Two cross members, one front and one rear, join the left and right uprights of an equipment rack just below its roof. One design should serve both places.

The uprights' outer walls are 596 mm apart inside. The member rests on the mounting rails' top ends and fills the 62 mm up to the roof sheet. When the rack stands on a side slope, each end must pass on 250 Nm of bending in the upright plane across the rack.

The rear one also carries a bracket from below. It needs M5 threads 28 mm each side of the rack's centre line, 72 mm behind the member's front face. Two more on the same line, 224 and 240 mm to the left of centre, take an earth cable's two-hole lug. Screws enter from underneath.

It works in a dry hall, and 4,000 a year are needed.

Height is given, so the shape has to find its stiffness in flanges. I use a channel in 3 mm S235, laser cut and bent twice. The web is 62 mm high, the lower flange 80 mm and the upper one 25 mm. Its section modulus is about 6,500 mm³ at the top edge, so 250 Nm causes some 38 MPa.

The lower flange is wide because the threads lie 72 mm back; this leaves 8 mm behind their centres. It also gives a long seat on the rails' ends. The upper flange gives the roof a face to be welded to.

A 3 mm sheet would hold few turns of M5, so the four holes are 6.4 mm, for clinch nuts pressed in from above. Screws from below then pull them into the sheet.

The length is 595.7 mm, which leaves 0.15 mm at each end for the weld to bridge. The front member has the same holes and leaves them empty.

CAD program (CadQuery, mm):

```python
"""Header."""

import cadquery as cq


def both(*values):
    return [s * v for v in values for s in (-1, 1)]


WIDTH, HEIGHT = 600, 2286
T, BASE_T = 2, 3  # sheet of the uprights and roof, and of this member
BEND_R = 3  # inside radius
FIT = 0.15
CLINCH_D = 6.4
OU = 48
UNITS = 44
DECK = 100
POST_L = HEIGHT - T - DECK
RAIL_L = UNITS * OU + 10
HEADER_Y, HEADER_L, HEADER_H = 935, WIDTH - 2 * (T + FIT), POST_L - RAIL_L
HEADER_SECTION = [
    (25, HEADER_H), (0, HEADER_H), (0, 0), (80, 0),
    (80, BASE_T), (BASE_T, BASE_T), (BASE_T, HEADER_H - BASE_T), (25, HEADER_H - BASE_T),
]
TOE_X = 28
TOE_Y = 1007
EARTH_X = [-240, -224]  # for a two-hole lug
HEADER_NUTS = [(x, TOE_Y - HEADER_Y) for x in both(TOE_X) + EARTH_X]


header = (
    cq.Workplane("YZ")
    .polyline(HEADER_SECTION)
    .close()
    .extrude(HEADER_L / 2, both=True)
)

# inside of the bends, then outside
header = header.edges("|X").filter(lambda e: abs(e.Center().y - BASE_T) < 0.01).fillet(BEND_R)
header = header.edges("|X and <Y").fillet(BEND_R + BASE_T)

nut_holes = (
    cq.Workplane("XY")
    .workplane(offset=-BASE_T)
    .pushPoints(HEADER_NUTS)
    .circle(CLINCH_D / 2)
    .extrude(2 * BASE_T)
)

result = header.cut(nut_holes)
```
